Service hatch in the front roof of a warehouse robot. Datum: the floor midway between the drive wheels; x forward, z up.

- The roof's opening is symmetrical. Half widths: 53 at x = 256, 62 at 290, 78 at 317, 121 at 384 and onward. It runs down the nose to z = 250, with 3 mm corners there.
- Continue the roof's faces ahead of x = 317: from z = 346 down at 34 degrees, then the nose wall, x = 398 at z = 256, leaning in 1.2 degrees. Beyond y = ±76 on the slope and ±83 on the nose, both faces turn back like the cover beside them.
- Behind, a flat tongue is bonded under the hatch: top face z = 345, front end x = 276. It needs a lap of 15 or more.
- Two flat hooks are bonded inside the nose wall at y = ±45, z = 255.
- Stay below the deck, z = 351.
- Hand loads only; 100 a year.

The hatch has to carry the body's facets across a gap, so it is a thin shell. Thermoformed ABS gives that from one cheap tool. Formed in a female tool, the visible side takes the tool's edges. The nose wall's 1.2 degrees serve as draft.

The wall is 3 mm, and the edge keeps about 0.5 from the opening at the sides and the foot. The router leaves the lower corners cut at 45 degrees, which clears the opening's rounded ones.

The rear edge lies at x = 256 and laps the tongue by 20. Because the sheet goes over the tongue, its top comes to 345 + 0.1 of adhesive + 3 = 348.1, about 2 over the roof. At x = 290 a small 45 degree step lifts it to 349.6, still under the deck. From there it falls to the roof's own brow at x = 317.

The sides and the rear stay open, so the shell leaves the tool straight and the tongue and hooks can be bonded in.

The model, in CadQuery:

```python
"""Hatch."""

import math
import cadquery as cq

LEFT, RIGHT = 1, -1
SIDES = (LEFT, RIGHT)
FAR = 500
ROOF_Z = 346
SEAM = 0.5
GLUE = 0.19  # bond line on the inside of a formed cover
SKIN = 3  # wall of all covers
DRAFT, DRAFT_Z = 1.2, 256  # the upright walls of the black covers lean in from this height
TRIM_R = 3  # inside corners that the router leaves
NOSE_X = 398
NOSE, CHEEK = (NOSE_X, 83), (375, 214)
ROOF_FRONT = [(317, 0), (317, 76), (300, 174)]
ROOF_SLOPE = 34
HATCH = [(204, 28), (256, 53), (290, 62), (317, 78), (384, 121)]
HATCH_STEP_X = 256
HATCH_FOOT_Z = 250
HATCH_PROUD = 2
HATCH_RIDGE_X, HATCH_RIDGE = 290, 1.5  # a second step, from which the hatch's top falls to the brow


def sin(degrees):
    return math.sin(math.radians(degrees))


def cos(degrees):
    return math.cos(math.radians(degrees))


def facet(a, b, z=0, lean=0):
    """The plane through the level edge a-b at height z, leaning in by `lean`. Its y points up, its z outward."""
    along = (cq.Vector(*b) - cq.Vector(*a)).normalized()
    return cq.Plane((*a, z), xDir=along, normal=(along.y * cos(lean), -along.x * cos(lean), sin(lean)))


def pair(plane):
    """A plane of the left half and its twin in the right half."""
    o, z = plane.origin, plane.zDir
    return [plane, cq.Plane((o.x, -o.y, o.z), normal=(z.x, -z.y, z.z))]


def front(plane, wall=0):
    """All that lies in front of the plane, from `wall` behind it."""
    return cq.Workplane(plane).workplane(offset=-wall).rect(8 * FAR, 8 * FAR).extrude(8 * FAR)


def faceted(planes, wall=0):
    """A block cut down to what lies `wall` behind all the planes."""
    block = cq.Workplane("XY").box(3 * FAR, 3 * FAR, 3 * FAR)
    for plane in planes:
        block = block.cut(front(plane, wall))
    return block


ROOF_BROW, ROOF_CHEEK = [facet(a, b, ROOF_Z, 90 - ROOF_SLOPE) for a, b in zip(ROOF_FRONT, ROOF_FRONT[1:])]
NOSE_WALL, CHEEK_WALL = facet((NOSE_X, 0), NOSE, DRAFT_Z, DRAFT), facet(NOSE, CHEEK, DRAFT_Z, DRAFT)
HATCH_TOP_Z = ROOF_Z + HATCH_PROUD + GLUE / 2
HATCH_TOP = cq.Plane((0, 0, HATCH_TOP_Z))
RIDGE, RIDGE_Z = [(HATCH_RIDGE_X, 0), (HATCH_RIDGE_X, 1)], HATCH_TOP_Z + HATCH_RIDGE
HATCH_RISER = facet(*RIDGE[::-1], RIDGE_Z, 45)
HATCH_BROW = facet(*RIDGE, RIDGE_Z, math.degrees(math.atan2(ROOF_FRONT[0][0] - HATCH_RIDGE_X, RIDGE_Z - ROOF_Z)))


def hatch_step(wall):
    """The air over the top and behind the riser, grown by `wall`. Its edge is blunt, as the sheet thins over it."""
    air = front(HATCH_TOP, wall).intersect(front(HATCH_RISER, wall))
    if wall:
        foot = (HATCH_RIDGE_X - HATCH_RIDGE, 0, HATCH_TOP_Z)
        blunt = cq.Plane(foot, xDir=(0, 1, 0), normal=HATCH_TOP.zDir + HATCH_RISER.zDir)
        air = air.intersect(front(blunt, wall * cos(45 / 4) ** 2))
    return air


def hatch_body(wall):
    planes = [HATCH_BROW, ROOF_BROW, NOSE_WALL, *pair(ROOF_CHEEK), *pair(CHEEK_WALL)]
    return faceted(planes, wall).cut(hatch_step(wall))


end_x, half_width = HATCH[-1]
foot_z = HATCH_FOOT_Z + SEAM
box = cq.Workplane("XY").box(
    FAR - HATCH_STEP_X, 2 * (half_width - SEAM), FAR - foot_z, centered=(False, True, False)
).translate((HATCH_STEP_X, 0, foot_z))

cover = hatch_body(0).intersect(box).cut(hatch_body(SKIN))

edge = [(x, y - SEAM) for x, y in HATCH] + [(end_x, FAR), (HATCH[0][0], FAR)]
corner = [
    (-half_width - TRIM_R, HATCH_FOOT_Z + 2 * TRIM_R + SEAM),
    (TRIM_R * 2 - half_width + SEAM, HATCH_FOOT_Z - TRIM_R),
    (-half_width - 20, HATCH_FOOT_Z - 20),
]
for side in SIDES:
    cover = cover.cut(
        cq.Workplane("YZ").workplane(offset=end_x)
        .polyline([(side * y, z) for y, z in corner]).close().extrude(FAR - end_x)
    )
    cover = cover.cut(
        cq.Workplane("XY").polyline([(x, side * y) for x, y in edge]).close().extrude(FAR)
    )

result = cover
```
